- Keeps two ball bearings in the moving platform of a picking robot, where every gram is thrown about at 10 g.
- Datum: the platform hub's top face, 48 mm across, with three M3 threads, 8 mm deep, on a 40 mm circle.
- The upper bearing's outer ring, 32 mm across, lies 2 mm below that face in an open bore. It must be clamped without play.
- A spindle head, 26 mm across, turns inside from 1 mm below the face upward.
- Tool and payload push up with 300 N when the robot brakes or picks hard.
- Splashes; 300 a year.

The ring has to bear on the bearing, not on the hub. Its spigot is therefore 2.4 mm long for a 2 mm depth, which leaves 0.4 mm under the flange for the screws to draw on. Half of that would be too little: the two bearings are stacked with a spacer between their outer rings, and each may be 0.12 mm narrower than its nominal 9 mm. The upper ring can then lie 2.24 mm deep, where a 2.2 mm spigot would leave it 0.04 mm of play. This one still has 0.16 mm to draw on, for the errors of spacer and bore.

The spigot is 31.9 mm across and enters the platform's 32 mm bore freely, with a chamfer to lead it in. The 27 mm hole clears the turning head by 0.5 mm all round and still leaves a land nearly 2 mm wide on the outer ring.

The flange matches the hub at 48 mm and is 4 mm thick, with three 3.4 mm holes. M3 × 10 screws then reach 5.6 mm into the platform. An upward push of 300 N adds only 100 N to each.

It is turned from 6061, since the part moves with the tool and steel would weigh nearly three times as much. Three drilled holes finish it.

CAD program (build123d, mm):

```python
"""Bearing retainer. z = 0 is the flange's underside, 0.4 mm above the hub's top face; BEARING_Z counts from the platform's mid-plane, 8 mm below that face."""

import math
from collections import namedtuple
from build123d import *

Z = Vector(0, 0, 1)
PITCH = {2.5: 0.45, 3: 0.5, 4: 0.7, 5: 0.8, 6: 1, 8: 1.25, 10: 1.5}
CLEAR = {2.5: 2.9, 3: 3.4, 4: 4.5, 5: 5.5, 6: 6.6, 8: 9}
LEAD = 0.5
PLATFORM_T = 16
PLATFORM_HUB_D = 48
BEARING_D = 32
BEARING_W = 9
BEARING_Z = (-24, -3)
RACE_SEAT = 27
RETAINER_T = 4
Bore = namedtuple("Bore", "at along d depth kind through sink bore", defaults=("drill", True, 0, None))


def polar(r, angle, z=0):
    return Vector(r * math.cos(math.radians(angle)), r * math.sin(math.radians(angle)), z)


def circle_of(d, count, start=0, z=0):
    return [polar(d / 2, start + 360 * k / count, z) for k in range(count)]


def clearance(points, along, m, depth, sunk=False, bore=None):
    return [Bore(Vector(p), along, CLEAR[m], depth, sink=2.24 * m * sunk, bore=bore) for p in points]


RETAINER_SCREWS = circle_of(40, 3, -90)
RETAINER_HOLES = clearance([p + Z * RETAINER_T for p in RETAINER_SCREWS], -Z, 3, RETAINER_T)


def land(d, z0, z1, first=0.0, last=0.0):
    """A diameter from z0 to z1, with a chamfer at either end (negative in a bore)."""
    r = d / 2
    return ([(r - first, z0)] if first else []) + [(r, z0 + abs(first)), (r, z1 - abs(last))] + ([(r - last, z1)] if last else [])


Outline = namedtuple("Outline", "outside inside", defaults=((),))
RETAINER_SPIGOT = PLATFORM_T / 2 + 0.4 - BEARING_Z[1] - BEARING_W  # clamps the outer rings, 0.4 clear of the hub: two bearings may be 0.24 narrow
RETAINER = Outline(land(BEARING_D - 0.1, -RETAINER_SPIGOT, 0, LEAD) + land(PLATFORM_HUB_D, 0, RETAINER_T),
                   land(RACE_SEAT, -RETAINER_SPIGOT, RETAINER_T))


def turn(outside, inside=(), mode=Mode.ADD):
    """Revolves an outline about z, less its bore."""
    for outline, how in ((outside, mode), (inside, Mode.SUBTRACT))[:1 + bool(inside)]:
        points = [(0, outline[0][1]), *outline, (0, outline[-1][1]), (0, outline[0][1])]
        with BuildSketch(Plane.XZ, mode=Mode.PRIVATE) as half:
            with BuildLine():
                for a, b in zip(points, points[1:]):
                    if len(b) == 3:
                        RadiusArc(a[:2], b[:2], -b[2])
                    elif math.dist(a[:2], b) > 1e-6:
                        Line(a[:2], b)
            make_face()
        revolve(half.sketch, Axis.Z, mode=how)


def pilot(hole):
    """Diameter and depth of the drill that goes before a tap or reamer."""
    if hole.kind == "tap":
        return math.ceil(round(10 * (hole.d - PITCH[hole.d]), 3)) / 10, hole.depth + 3 * PITCH[hole.d]
    return (round(hole.d - 0.2, 1), hole.depth + 1) if hole.kind == "ream" else (hole.d, hole.depth)


def drill(holes):
    for h in holes:
        r, deep = h.d / 2, h.depth
        steps = [(r, 0), (r, deep)]
        if h.sink:
            steps[:1] = [(h.sink / 2, 0), (r, h.sink / 2 - r)]
        if h.bore:
            steps[:1] = [(h.bore[0] / 2, 0), (h.bore[0] / 2, h.bore[1]), (r, h.bore[1])]
        if h.kind in ("tap", "ream") and not h.through:
            r, deep = pilot(h)[0] / 2, pilot(h)[1]
            steps += [(r, h.depth), (r, deep)]
            deep += 0.36 * r
        half = Face(Wire.make_polygon([(0, 0, 0), *((x, 0, z) for x, z in steps), (0, 0, deep)]))
        add(Plane(h.at, z_dir=h.along) * Solid.revolve(half, 360, Axis.Z), mode=Mode.SUBTRACT)


outline = RETAINER
holes = RETAINER_HOLES

with BuildPart() as piece:
    turn(*outline)
    drill(holes)

result = piece.part
```
